Small drive wheel for the gear display in a toy robot's head. It takes the motion from a roller and turns an axle with two large show gears on it, at half the roller's speed. It can be glimpsed through their holes, so it should be coloured right through.

Measured along the axle from the end of its fixed bearing tube:
- free room up to the next gear's hub: 3.4 mm;
- roller: 16 teeth, module 0.7, 20°, covering −1.1 to 4.6;
- distance between the axes: 16.85 mm.

The axle is 2.5 mm steel, with a fine knurl from 0.4 to 7.1 mm beyond the tube's end, and must turn with the wheel. Tooth force is under 1 N, at about 24 rpm, dry and indoors. Quantity: 60,000 a year.

Half speed from 16 teeth means 32, and 0.7 × 48/2 = 16.8 leaves 0.05 mm of the given distance as play.

Under 1 N a coloured HIPS moulding is enough, and it needs no paint. There are only 3.4 mm along the axle, so the wheel is a plain disc 3 mm thick without a hub. That leaves 0.4 to share between its two sides. All but the 0.3 mm of the lead-in, so 2.7 mm, then grips the axle, and the whole thickness lies within the roller's width.

The bore is 2.48 for a light press, with a small lead-in so the axle starts straight. The press only centres the wheel, as HIPS slackens with time; the axle's knurl carries the torque.

The part in build123d (millimetres):

```python
"""Green wheel.

z = 0 is the face toward the bearing tube, 0.2 from the tube's end; the lead-in is on this face.
GREEN_Y gives the places of both faces from the middle of the head.
"""

from math import acos, cos, degrees, pi, radians, sin, tan
from build123d import *

CUT = Mode.SUBTRACT
HIPS_GRIP = 0.02
HEAD_M = 0.7
AXLE_D = 2.5
GREEN_TEETH = 32
GREEN_Y = (6.8, 9.8)


def slope(angle):
    return tan(radians(angle))


def polar(r, angle, about=(0, 0)):
    return about[0] + r * cos(radians(angle)), about[1] + r * sin(radians(angle))


def turned(points):
    """A solid of revolution about z from (radius, z) points."""
    return Solid.revolve(Face(Wire.make_polygon([(r, 0, z) for r, z in points])), 360, Axis.Z)


def socket(z, way, d, depth, lead=0.3, relief=0.0):
    """The bore of a hub, from its mouth at z, with a lead-in; a long one is relieved and drafted at first."""
    mouth = [(d / 2 + lead, z)] + [(d / 2 + lead / 2, z + way * relief)] * bool(relief)
    return turned([(0, z), *mouth, (d / 2, z + way * (relief + lead)), (d / 2, z + way * depth), (0, z + way * depth)])


def tooth_angle(teeth, shift, r):
    """Half the angle that an involute tooth of module 1 fills at radius r."""
    pressure = acos(min(1, teeth / 2 * cos(radians(20)) / r))
    return (pi / 2 + 2 * shift * slope(20)) / teeth + slope(20) - radians(20) - tan(pressure) + pressure


def gear_face(module, teeth, shift=0.0, addendum=0.9, dedendum=1.25, thinner=0.12):
    """Involute teeth, the first on +x; thinner, in modules, is this wheel's share of the backlash."""
    root, tip = teeth / 2 + shift - dedendum, teeth / 2 + shift + addendum
    start = max(root, teeth / 2 * cos(radians(20)))
    undercut = start > root + 0.15
    radii = [root] * undercut + [start if undercut else root, (start + tip) / 2, tip]
    flank = [(r * module, degrees(tooth_angle(teeth, shift, r) - thinner / teeth)) for r in radii]
    edges = []
    for k in range(teeth):
        rise, fall, following = ([polar(r, 360 * n / teeth + way * a) for r, a in flank] for n, way in ((k, -1), (k, 1), (k + 1, -1)))
        for points in (rise, fall):
            edges += [Edge.make_line(*points[:2])] * undercut + [Edge.make_three_point_arc(*points[-3:])]
        edges += [Edge.make_line(rise[-1], fall[-1]), Edge.make_line(fall[0], following[0])]
    return Face(Wire(edges))


def gear(module, teeth, z0, z1, **form):
    return Solid.extrude(gear_face(module, teeth, **form).moved(Pos(0, 0, z0)), (0, 0, z1 - z0))


with BuildPart() as wheel:
    add(gear(HEAD_M, GREEN_TEETH, 0, GREEN_Y[1] - GREEN_Y[0]))
    add(socket(0, 1, AXLE_D - HIPS_GRIP, 4), mode=CUT)

result = wheel.part
```
